A server rail's sliding rear section must resist being pushed in with more than 31 N, so that its latch clicks into the post instead of retreating; this pad provides that drag. It sits in a 2.5 mm hole in the slider's 1.5 mm sheet and rubs on a flat steel channel 3 mm away, whose lips let the section move 0.2 mm further off, along a 340 mm path on which a slot's edge runs 2.2 mm to one side of the hole's centre. It should still let a person set the length by hand, and 200,000 are made a year.

I let the pad be its own spring: TPU, 3.7 mm high in a 3 mm gap. But it pushes the section out against the channel's lips, which opens the gap to 3.2 mm, so it is squeezed by only 0.5 mm or 13.5%. At a stiffness of about 20 MPa over some 23 mm² that presses with 62 N, and with a friction near 0.6 it drags with about 37 N by itself. Rubbing at the steel lips adds some 9 N, which makes 46 N: more than the 31 N, and still little enough to push by hand. A pad 3.5 mm high would be squeezed by only 0.3 mm and drag with about 24 N, or 30 N with the lips, just short of the 31 N. The friction is a guess and needs a test.

The slot limits the width. The pad is 4.5 mm wide at its foot and 6 long, and its sides slope by 3°, so even before rounding the rubbing end is only about 4.1 mm wide and stays off the slot's edge. That end is rounded by 0.8 mm so that it slides either way without catching.

A stem of 2.55 mm presses into the hole and stops 0.2 mm short of the sheet's far face. Once in the gap, the pad can't come out.

CAD program (CadQuery, mm):

```python
"""Drag pad."""

import cadquery as cq

T = 1.5
OUTER_BACK = 3.7
GRIP = 0.05
DRAG_HOLE, DRAG_SQUEEZE = (109, 0, 2.5), 0.7  # the slider's play takes 0.2 off this squeeze
SLIDER_FACE = 9.7

outline = cq.Sketch().rect(6, 4.5).vertices().fillet(1.5)
pad = (
    cq.Workplane("XY")
    .placeSketch(outline)
    .extrude(SLIDER_FACE - 2 * T - OUTER_BACK + DRAG_SQUEEZE, taper=3)
    .faces(">Z")
    .edges()
    .fillet(0.8)
)
peg = cq.Workplane("XY").circle((DRAG_HOLE[2] + GRIP) / 2).extrude(-(T - 0.2))

result = pad.union(peg)
```
